Two controllers, a network switch and a circuit board are to be wired on the bench and set into a vehicle as one unit. Design their carrier. The origin is the vehicle's centre, x negative toward the front.

1. M6 fixing points at (−555, ±290) and (−390, ±130), on 5 mm spacers over a steel plate.
2. Navigation controller, 160 × 110, centred (−470, 70): M4 at (−545, 113), (−395, 27).
3. Safety controller, 90 × 140, centred (−520, −210): M4 at (−487, −145), (−553, −275).
4. Network switch, 80 × 140, centred (−520, 210): M4 at (−492, 275), (−548, 145).
5. Board on M3 standoffs with 6 mm studs: (−470 ± 69, −70 ± 44).
6. Keep clear of Ø100 flanges at (−415, ±200), a gearbox from x = −370, and posts that reach x = −575.
7. About 2 kg in all, on a moving vehicle. 60 a year.

The two round flanges rule out a rectangle, so the plate is a T. Its bar, 90 × 600, runs across the front and carries the safety controller and the switch. Its stem, 185 long overall and 280 wide, passes between the flanges with the navigation controller and the board. Flanges, gearbox and posts all keep about 10 mm.

I choose 6 mm aluminium. That thickness gives the M3 standoffs their full 6 mm of thread and the M4 screws six too, so everything is fastened from above, with no nuts under a plate that stands only 5 mm high. Aluminium also keeps it light enough to lower in by hand with its wiring.

Laser cutting makes the outline and the 6.6 holes, and marks the tapping holes. These are then drilled, 3.3 for M4 and 2.5 for M3, since holes so small come out rough and tapered when a laser cuts them in 6 mm aluminium. Four 6.6 holes take the M6 screws, near the ends of the bar and of the stem.

The part in FreeCAD (millimetres):

```python
"""Control plate."""

import FreeCAD as App
import Part
from FreeCAD import Vector

PANEL_T = 6
CONTROL_PLATE_X, CONTROL_PLATE, CONTROL_WINGS = -565, (185, 280), (90, 600)
CONTROL_PLATE_SCREWS = [(x, s * y) for x, y in ((-555, 290), (-390, 130)) for s in (-1, 1)]
IO_BOARD_AT = (-470, -70)
IO_BOARD_SCREWS = [(x, y) for x in (-69, 69) for y in (-44, 44)]
UNIT_FOOT = 10

UNITS = {
    "Navigation controller": ((110, 160, 50), [(-470, 70, 90)]),
    "Safety controller": ((90, 140, 45), [(-520, -210, 0)]),
    "Network switch": ((80, 140, 35), [(-520, 210, 0)]),
}
CLEAR = {3: 3.4, 4: 4.5, 5: 5.5, 6: 6.6, 8: 9, 10: 11, 12: 13.5}  # ISO 273 medium


def spread(places, points):
    """The points of a pattern at each of the places (x, y) or (x, y, turn)."""
    spots = []
    for p in places:
        turn = App.Rotation(Vector(0, 0, 1), p[2] if len(p) > 2 else 0)
        placement = App.Placement(Vector(p[0], p[1], 0), turn)
        for x, y in points:
            spot = placement.multVec(Vector(x, y, 0))
            spots.append((spot.x, spot.y))
    return spots


def unit_feet(name):
    """Two screws, in opposite corners of the feet."""
    w, l, _ = UNITS[name][0]
    return [(s * (w / 2 - 12), s * (l - UNIT_FOOT) / 2) for s in (-1, 1)]


def unit_holes(names):
    """The screws of the cases that stand on the plate."""
    return [p for n in names for p in spread(UNITS[n][1], unit_feet(n))]


CONTROL_UNITS = ("Navigation controller", "Safety controller", "Network switch")


def slab(size, radius, depth, at=(0, 0)):
    """Rounded rectangle, extruded."""
    box = Part.makeBox(size[0], size[1], depth, Vector(at[0] - size[0] / 2, at[1] - size[1] / 2, 0))
    corners = [e for e in box.Edges if e.BoundBox.ZLength > depth / 2]
    return box.makeFillet(radius, corners)


def rods(d, start, end, at):
    """Cylinders between two heights."""
    return [Part.makeCylinder(d / 2, end - start, Vector(x, y, start)) for x, y in at]


IO_BOARD_HOLES = spread([IO_BOARD_AT], IO_BOARD_SCREWS)

plate, wings = [slab(size, 5, PANEL_T, (CONTROL_PLATE_X + size[0] / 2, 0)) for size in (CONTROL_PLATE, CONTROL_WINGS)]
plate = plate.fuse(wings).removeSplitter()

holes = rods(CLEAR[6], -1, PANEL_T + 1, CONTROL_PLATE_SCREWS)
holes += rods(4, -1, PANEL_T + 1, unit_holes(CONTROL_UNITS))
holes += rods(3, -1, PANEL_T + 1, IO_BOARD_HOLES)

result = plate.cut(Part.makeCompound(holes))
Part.show(result)
```
